One half of a small folding travel case for jewellery is split into four cells by two crossed dividers, and this is the core of the longer one. The lined inside is 75 x 67 mm, with the rim 23 mm above the lined floor. The other divider, 4 mm thick when covered, crosses at the middle of both and drops over this one, with a slot open at the bottom that reaches 12 mm above the floor. Fabric 0.5 mm thick will be folded over this core with a rounded top that needs about 1.5 mm above it, and must stay below the rim because the other half of the case closes over it; 10,000 a year.

The core only keeps earrings apart and gives the fabric a shape, so 3 mm greyboard is enough. It is light, takes glue and is cheap to cut. With fabric on both faces it becomes 4 mm thick, like the divider it crosses.

It is 74.8 mm long, 0.2 mm less than the inside, so it drops in without bowing. It is 21 mm high, which puts the covered top about 22.5 mm above the floor, just under the rim.

At mid-length there is a slot 4 mm wide, open at the top and 10.5 mm deep, half the height. The other divider's slot reaches 12 mm up and this core has 10.5 mm left under its own, so the two pass with 1.5 mm to spare and both stand on the floor. The crossed pair holds itself square while the glue dries.

CAD program (CadQuery, mm):

```python
"""Case cross divider: the core. The lined floor lies at z = -22, and the core's top at z = -1."""

import cadquery as cq

SKIN = 0.5
THIN = 4
FLOOR = 3
CARD = 3
PLAY = 0.2
CROWN, STEP = 1, 1  # a sleeve's round top stands over its core; cross dividers lie lower than the main ones
SLEEVE = CARD + 2 * SKIN
CASE_D = 77
CASE_H = 26
CASE_W = CASE_D + 2 * THIN
CASE_RIM = CASE_H + 2 * SKIN
CASE_FLOOR = FLOOR + 2 * SKIN
ROOM_W = CASE_W - 2 * THIN - 4 * SKIN
length = ROOM_W - PLAY
height = CASE_RIM - CASE_FLOOR - STEP

part = (
    cq.Workplane("XY", origin=(0, 0, -height))
    .box(length, CARD, height - CROWN, centered=(True, True, False))
)
slot = cq.Workplane("XY").box(SLEEVE, 2 * SLEEVE, height + STEP)

result = part.cut(slot)
```
